- Carries the socket for ground power beside a drone's engine.
- Datum: midway between two M3 threads in an upright post, which lie 18 mm apart, one above the other. The post's face is 8 mm wide, centred on them.
- The socket's centre is 20 mm to the left. Its back is 20 mm wide and 25 mm high, with two M3 threads, 4 mm deep, 6.5 mm to each side of the centre. Its leads leave sideways, in front of the plate.
- A plug is pushed in and pulled out by hand: allow 50 N, square to the plate.
- Engine vibration and warm air.
- 150 are needed a year.

Pulling the plug out is the worst case: it bends the plate along the line of the post's screws, 20 mm from the socket's centre. That is 50 × 20 = 1,000 N·mm. Across 28 mm of height, less two 3.4 mm holes, 2 mm sheet sees 71 MPa; 1 mm would see about 280 MPa, past the 190 MPa or so at which 5052 yields.

So it is a flat piece of 2 mm 5052, laser-cut and anodised. It measures 35 × 28 mm: flush with the post's far edge, and 1 to 1.5 mm larger than the socket's back on the other sides, so the socket is supported all over.

There are four 3.4 mm holes, two for the post and two for the socket. With M3 × 5 screws from behind, the 2 mm sheet leaves 3 mm in the socket's 4 mm threads, and they can't bottom.

All four corners are rounded to 3 mm, since hands reach past them.

The part in build123d (millimetres):

```python
"""Socket plate. x runs right from the post's left edge, y up from the post's foot, z out from its face: the brief's datum is at (4, 46, 0)."""

from build123d import *

CLEAR = {3: 3.4, 4: 4.5, 5: 5.5}  # clearance holes for screws
RAIL_Z = 251
SHELF_Z = -14
MOUNT_H = 15
CRADLE_T, CRADLE_Z = 3, RAIL_Z + SHELF_Z + MOUNT_H
POST_AT = (45, -122)
POST_W = 8
POST_T = 14
PLATE_SCREWS = (37, 55)
SOCKET_PLATE_T = 2
SOCKET_SCREW_X = 6.5
ENGINE_AT = (0, -20, 300)
DOWN = (Align.CENTER, Align.CENTER, Align.MAX)


def level(points, z):
    return [(x, y, z) for x, y in points]


def seat(point, out=(0, 0, 1)):
    """The place of a screw or hole whose head looks along out."""
    return Plane(point, z_dir=out).location


def outline(points, plane=Plane.XY):
    """A sketch through (x, y) or (x, y, corner radius)."""
    with BuildSketch(plane) as sketch:
        with BuildLine():
            Polyline(*[p[:2] for p in points], close=True)
        make_face()
        for x, y, radius in [p for p in points if len(p) > 2 and p[2]]:
            fillet(sketch.vertices().sort_by_distance((x, y, 0))[0], radius)
    return sketch.sketch


def holes(points, d, depth, out=(0, 0, 1)):
    with Locations(*[seat(p, out) for p in points]):
        Cylinder(d / 2, depth, align=DOWN, mode=Mode.SUBTRACT)


COWL_SOLE = CRADLE_Z + CRADLE_T - ENGINE_AT[2]
SOCKET_AT = (ENGINE_AT[1] - POST_AT[1] + POST_T / 2 + SOCKET_PLATE_T, 29, COWL_SOLE + sum(PLATE_SCREWS) / 2)

x, y = SOCKET_AT[1] - POST_AT[0], sum(PLATE_SCREWS) / 2
with BuildPart() as plate:
    extrude(outline([(x - 11, y - 14, 3), (POST_W, y - 14, 3), (POST_W, y + 14, 3), (x - 11, y + 14, 3)]), SOCKET_PLATE_T, dir=(0, 0, 1))
    holes(level([(POST_W / 2, high) for high in PLATE_SCREWS] + [(x + s * SOCKET_SCREW_X, y) for s in (-1, 1)], SOCKET_PLATE_T), CLEAR[3], SOCKET_PLATE_T)

result = plate.part
```
